- The crosspiece of a sensor gantry on an uncrewed boat. Sensors on it are moved and exchanged often, afloat.
- Datum: the boat's centre plane; y to either side, mm.
- It rests on two 40 × 40 posts at 490, tied to them by corner plates with M8 screws on the front face, 125 to each side of each post.
- Satellite antennas stand at 960. Their plates take M8 screws on the top face at 880 and 925.
- A brace crosses the rear face at 299, with one M8 screw a side. Cameras and a wind sensor hang below and in front near the middle.
- Load: 0.8 kg at each antenna, at 5 g in a seaway. The two must stay steady against each other, since they give the heading.
- The boat is 2100 wide. Salt spray and sun.
- Two a year.

Sensors that change place ask for a fixing without fixed holes. A stock 40 × 40 mm slotted profile in 6063-T6 takes M8 slot nuts anywhere on all four faces, so front, rear, top and underside are all used and nothing is drilled. It is only sawn to length, and it matches the posts.

The length is 1890 mm. The outermost plate screws stand at 925 mm, and 20 mm of slot beyond them holds their nuts fully. The ends stay well inside the boat's width.

Each antenna overhangs its post by 470 mm. At 5 g, 0.8 kg pulls with about 40 N, a moment of 19 N m. The section has about 109,000 mm⁴, so it is stressed by 3.5 MPa and the end gives under 1 mm, counting the bend between the posts. Over a base of 1920 mm that does not disturb the heading.

CAD program (CadQuery, mm):

```python
"""Top bar."""

import cadquery as cq

PROFILE, SLOT_W, SLOT_LIP, SLOT_DEPTH, SLOT_ROOM, PROFILE_CORE = 40, 8.2, 4.5, 12.2, 20, 6.8   # slot 8, for M8 slot nuts
TOP_L = 1890


def profile_bar(plane, length):
    half, neck, room = PROFILE / 2, SLOT_W / 2, SLOT_ROOM / 2
    slot = [(half, neck), (half - SLOT_LIP, neck), (half - SLOT_LIP, room), (half - 7, room), (half - SLOT_DEPTH, room + 7 - SLOT_DEPTH)]
    section = cq.Workplane(plane)
    body = section.rect(PROFILE, PROFILE).extrude(length / 2, both=True).edges("|Y").fillet(3)
    for angle in (0, 90, 180, 270):
        body = body.cut(
            section.transformed(rotate=(0, 0, angle))
            .polyline(slot + [(u, -v) for u, v in slot[::-1]])
            .close()
            .extrude(length / 2, both=True)
        )
    corners = (
        section.rarray(PROFILE - 10, PROFILE - 10, 2, 2)
        .rect(6, 6)
        .extrude(length / 2, both=True)
        .edges("|Y")
        .fillet(1)
    )
    core = section.circle(PROFILE_CORE / 2).extrude(length / 2, both=True)
    return body.cut(corners).cut(core)


bar = profile_bar("XZ", TOP_L)

result = bar
```
